Design the shank that closes a band clamp by drawing two pivots together. Distances run from the axis of the first pivot, where the shank is welded to a 9.5 mm round cross pin; the pin's drilled seat has a 118 degree point and keeps its full diameter to 3 mm from the axis. The shank leaves through a hole 6.7 mm wide in a sleeve of 12 mm outside diameter. An M6 × 1 locknut, 8 mm high, bears on a seat 89.5 mm out when the clamp is slack and 37.5 mm out when it is fully closed. The nut must hold on the thread when slack. Working torque is 6 N m and tension 4.3 kN, in damp and oil mist at up to 100 C. The need is 20,000 a year.

The nut's travel sets the length. With its seat at 89.5 mm, a tip at 95.5 mm gives 6 mm of thread in the nut when slack. The thread is 62 mm long and so starts at 33.5 mm, 4 mm short of the nut's last position. A 0.6 mm chamfer starts the nut.

At 4.3 kN the thread carries 4300 / 20.1 = 214 MPa, which suits class 8.8. I head the blank from 23MnB4 wire and roll the thread; hardening and zinc plating follow the weld.

The weld should not be the weakest place, so the foot is upset to 6.5 mm: 4300 / 33.2 = 130 MPa. That size still passes the sleeve's hole. It runs to 6 mm from the axis and tapers to the plain shank by 7 mm. Its 118 degree point fits the drilled seat.

The part in FreeCAD (millimetres):

```python
"""T-bolt."""

from math import radians, tan
import FreeCAD as App
import Part
from FreeCAD import Vector

BOLT_D = 6
BOLT_L = 95.5
TIP = 0.6
FOOT_D, FOOT_FROM, FOOT_TO, FOOT_TAPER, FOOT_POINT = 6.5, 3, 6, 1, 118  # the shank's swollen end; its point, in the weld
FOOT_TIP = FOOT_FROM - FOOT_D / 2 / tan(radians(FOOT_POINT / 2))

profile = Part.makePolygon([
    Vector(0, 0, FOOT_TIP),
    Vector(FOOT_D / 2, 0, FOOT_FROM),
    Vector(FOOT_D / 2, 0, FOOT_TO),
    Vector(BOLT_D / 2, 0, FOOT_TO + FOOT_TAPER),
    Vector(BOLT_D / 2, 0, BOLT_L - TIP),
    Vector(BOLT_D / 2 - TIP, 0, BOLT_L),
    Vector(0, 0, BOLT_L),
    Vector(0, 0, FOOT_TIP),
])
result = Part.Face(profile).revolve(Vector(0, 0, 0), Vector(0, 0, 1), 360)

Part.show(result)
```
